- Joins the helium supply pipe of a cryocooler cold head to a bought self-sealing hose coupling. Both lie on one axis; distances run from the coupling's back face.
- Coupling: 26 mm body with a female 7/8-20 UNEF thread, 10.5 mm deep. Beyond it a smooth 20 mm seal bore runs to 17.5 mm, and its first 1.5 mm is a tapered lead-in.
- Pipe: 304 stainless, 12 mm outside, 1 mm wall. It arrives from behind and ends 2.5 mm short of the coupling's face.
- The end plate's face stands 14 mm behind the coupling's face, and the plate comes within 6 mm of the axis. Anything wider must stay in front of it.
- Carries clean helium at 22 bar, at 4 to 40 °C, without narrowing the pipe's bore.
- Fitters turn the hose nut both ways. A second spanner on this part must keep that torque out of the pipe.
- 300 a year.

The pipe wants a permanent joint and the coupling a screwed one, so this is a short turned piece with a socket at one end and a threaded stud at the other. I use 304, like the pipe it is brazed to.

- **Socket:** 12.1 mm across and 10 mm deep, which leaves 0.05 mm each side for the braze. Its floor stops the pipe, and the 10 mm bore beyond matches the pipe's own.
- **Hexagon:** 25 mm across flats, for the second spanner. Its front face is the shoulder that the coupling closes on, and a 2.5 mm thread relief lets it get there. Undoing the hose nut also tries to unscrew the coupling from the stud, and a spanner here can't stop that by itself. The stud's thread must therefore be fitted with strong threadlocker, cured before a hose goes on.
- **Length behind the shoulder:** 12.5 mm, so 1.5 mm stays free to the end plate.
- **Seal:** a nose just under 20 mm across carries a 1.8 mm O-ring in a 1.4 mm deep space, a 22% squeeze. The groove starts at 12.3 mm, just past the lead-in. The nose stops 0.5 mm short of the bore's end, so the shoulder lands first.

The stud must be checked against the coupling supplier's drawing before any are cut.

The model, in build123d:

```python
"""Supply adapter."""

from math import copysign
from build123d import *

spigot_play = 0.08
edge = 0.5
line_d = 10
braze_play = 0.1
pipe_d = 12
adapter_af, adapter_hex_l, adapter_l, adapter_d = 25, 7.5, 12.5, 16
adapter_socket = 10
nipple_relief = 2.5
stud_d, stud_pitch, stud_l = 22.2, 1.27, 10  # 7/8-20 UNEF, for the back of a size 8 coupling of the 5400 type
nose_d, nose_l, nose_groove, nose_root_d, nose_gland_w = 20, 17, 13.5, 17.2, 2.4  # its seal, an O-ring AS568-017
CUT = Mode.SUBTRACT


def step(d, z0, z1, mode=Mode.ADD):
    with Locations((0, 0, (z0 + z1) / 2)):
        Cylinder(d / 2, abs(z1 - z0), mode=mode)


def rim(d, z):
    return [e for e in edges().filter_by(GeomType.CIRCLE) if abs(e.radius - d / 2) < 1e-4 and abs(e.arc_center.Z - z) < 1e-4]


def groove(root_d, outer_d, z, width):
    with BuildSketch(Plane.XZ) as section:
        with Locations((root_d / 2, z)):
            Rectangle((outer_d - root_d) / 2, width, align=(Align.MIN, Align.CENTER))
    revolve(section.sketch, Axis.Z, mode=CUT)


def hexagon(af, z0, z1, mode=Mode.ADD):
    with BuildSketch(Plane.XY.offset(z0)) as section:
        RegularPolygon(af / 2, 6, major_radius=False)
    extrude(section.sketch, z1 - z0, mode=mode)


def nipple(d, pitch, root, tip, end_d):
    step(d, root, tip)
    chamfer(rim(d, tip), (d - end_d) / 2)
    groove(d - 1.6 * pitch, d, root + copysign(nipple_relief / 2, tip - root), nipple_relief)


def coupling_stud(root):
    nipple(stud_d, stud_pitch, root, root + stud_l, nose_d - spigot_play)
    step(nose_d - spigot_play, root, root + nose_l)
    chamfer(rim(nose_d - spigot_play, root + nose_l), edge)
    groove(nose_root_d, nose_d, root + nose_groove, nose_gland_w)


with BuildPart() as p:
    hexagon(adapter_af, -adapter_hex_l, 0)
    step(adapter_d, -adapter_l, 0)
    coupling_stud(0)
    Hole(line_d / 2)
    step(pipe_d + braze_play, -adapter_l, adapter_socket - adapter_l, CUT)

result = p.part
```
